A drone's steadied camera hangs from this mount, which floats on four soft dampers beneath a 2 mm deck. The datum is the camera's yaw axis; heights are from the deck's underside.

The dampers have 5 mm necks, 10 mm forward and 20 to each side, and 14 aft and 14 to each side. They hold the mount's upper face 5 mm below the deck. The yaw motor, 19 mm across, seats facing down at +1 mm, on three M1.6 screws on a 13 mm circle; its lead leaves upward 7.5 mm aft, and three more leads, from the camera and the other two motors, pass through its hollow shaft, 3.4 mm in bore. The deck is open to 13.5 mm radius here, and has 7 mm holes 1 forward and 20.3 to each side, where the unit must be caught after dropping 1 mm. Below turns a link 14 mm wide, its top at -7; it must stop at 47° each way. The whole unit weighs 82 g and pulls 13 N in a hard landing. Build 1,000 a year, for outdoor use.

Should a damper tear, the camera must still not fall, so toughness counts for more than stiffness here. I choose polycarbonate, injection moulded and parted at the underside.

A 1.5 mm plate spans the four damper holes, with 5.5 mm of radius round each. The motor sits higher than the plate, in a cup 23 mm across that rises into the deck's opening and leaves 2 mm to sway. A 19.2 mm pilot, 1.2 deep, centres the motor. The cup's foot and mouth are rounded, since polycarbonate cracks from sharp corners.

Two 4.4 mm posts pass the deck's holes with 1.3 mm to spare all round and end 1 mm above its top. A screw with a wide washer on each then lands on the deck after 1 mm, and each takes half of the 13 N. Two 3 mm lugs below overlap the turning link by 2.5 mm and meet its sides at 47°.

The model, in build123d:

```python
"""Gimbal mount. The yaw axis stands at x = -60 and the deck's underside at z = 70.5 (ARM_TOP); forward is -x."""

import math
from build123d import *

DRAFT = 1  # degrees, on the cup, posts and lugs
SLOPE = math.tan(math.radians(DRAFT))
TAP_PILOT = 1.75
TAP_L = 6.5
ARM_TOP = 70.5
DECK_T = 2
DECK_TOP = ARM_TOP + DECK_T
YAW_X = -60
YAW_RANGE = (-47, 47)
MOUNT_Z, MOUNT_T, EAR_R = 64, 1.5, 5.5
DAMPERS = [(-70, -20), (-70, 20), (-46, -14), (-46, 14)]
DAMPER_NECK = 5
DROP_POSTS = [(-61, -20.3), (-61, 20.3)]
DROP_POST_D = 4.4
DROP_TOP = DECK_TOP + 1
YAW_LUG_AT, YAW_LUG_D, YAW_LUG_L = 11, 3, 3
GM_BODY = 7.5
GM_PCD = 13
GM_HOLES = [(GM_PCD / 2 * math.cos(math.radians(a)), GM_PCD / 2 * math.sin(math.radians(a))) for a in (60, 180, 300)]
YAW_PILOT_D, YAW_PILOT_L = 19.2, 1.2  # centres the yaw motor in the mount
CUP_FOOT_R, CUP_MOUTH_R, POST_FOOT_R = 0.8, 2, 0.4  # blend the mount's cup and posts into its plate
CUP_D = 21
CUP_FLOOR = 1.3
CUP_EYE = 4.5
M16_CLEAR, LEAD_HOLE, LEAD_R = 1.8, 3, 7.5  # a motor's lead leaves its back through this hole
LINK_W = 14
YAW_SEAT = MOUNT_Z + GM_BODY


def peg(spots, d, z0, z1, plane=Plane.XY):
    """Drafted bosses or cored holes: d across at z0, widening toward z1."""
    way = plane.z_dir * (1 if z1 > z0 else -1)
    return [Solid.make_cone(d / 2, d / 2 + abs(z1 - z0) * SLOPE, abs(z1 - z0), Plane(plane.from_local_coords((x, y, z0)), x_dir=plane.x_dir, z_dir=way)) for x, y in spots]


def rod(spots, d, z0, z1, plane=Plane.XY):
    """Straight pins or holes from z0 up to z1."""
    return [Solid.make_cylinder(d / 2, z1 - z0, Plane(plane.from_local_coords((x, y, z0)), x_dir=plane.x_dir, z_dir=plane.z_dir)) for x, y in spots]


def turned(x, y, angle):
    c, s = math.cos(math.radians(angle)), math.sin(math.radians(angle))
    return x * c - y * s, x * s + y * c


YAW_MOTOR = Plane((YAW_X, 0, YAW_SEAT), x_dir=(1, 0, 0), z_dir=(0, 0, -1))


def round_edge(piece, spot, z):
    """The circular edge about a spot, at height z."""
    return min(piece.edges().filter_by(GeomType.CIRCLE), key=lambda edge: (edge.arc_center - (*spot, z)).length)


with BuildPart() as mount:
    with BuildSketch(Plane.XY.offset(MOUNT_Z)):
        Polygon(*[DAMPERS[k] for k in (0, 2, 3, 1)], align=None)
        offset(amount=EAR_R)
        with Locations(*DAMPERS):
            Circle(DAMPER_NECK / 2, mode=Mode.SUBTRACT)
    extrude(amount=MOUNT_T)
    add(peg([(YAW_X, 0)], CUP_D + 2, YAW_SEAT + CUP_FLOOR, MOUNT_Z + MOUNT_T))  # the yaw motor's cup
    fillet(round_edge(mount, (YAW_X, 0), MOUNT_Z + MOUNT_T), CUP_FOOT_R)
    add(peg([(YAW_X, 0)], CUP_D - 0.8, YAW_SEAT - YAW_PILOT_L, MOUNT_Z), mode=Mode.SUBTRACT)
    fillet(round_edge(mount, (YAW_X, 0), MOUNT_Z), CUP_MOUTH_R)
    add(rod([(0, 0)], YAW_PILOT_D, 0, YAW_PILOT_L, YAW_MOTOR), mode=Mode.SUBTRACT)
    add(rod(GM_HOLES, M16_CLEAR, -CUP_FLOOR, 0, YAW_MOTOR), mode=Mode.SUBTRACT)
    add(rod([(0, 0)], CUP_EYE, -CUP_FLOOR, 0, YAW_MOTOR), mode=Mode.SUBTRACT)
    add(rod([(LEAD_R, 0)], LEAD_HOLE, -CUP_FLOOR, 0, YAW_MOTOR), mode=Mode.SUBTRACT)
    lugs = [turned(YAW_LUG_AT, math.copysign(LINK_W + YAW_LUG_D, a) / 2 + math.copysign(YAW_LUG_L * SLOPE, a), a) for a in YAW_RANGE]  # the yaw link's sides meet them
    add(peg([(YAW_X + x, y) for x, y in lugs], YAW_LUG_D, MOUNT_Z - YAW_LUG_L, MOUNT_Z))
    add(peg(DROP_POSTS, DROP_POST_D, DROP_TOP, MOUNT_Z + MOUNT_T))
    fillet([round_edge(mount, spot, MOUNT_Z + MOUNT_T) for spot in DROP_POSTS], POST_FOOT_R)
    add(rod(DROP_POSTS, TAP_PILOT + 0.1, DROP_TOP - TAP_L - 1, DROP_TOP), mode=Mode.SUBTRACT)

result = mount.part
```
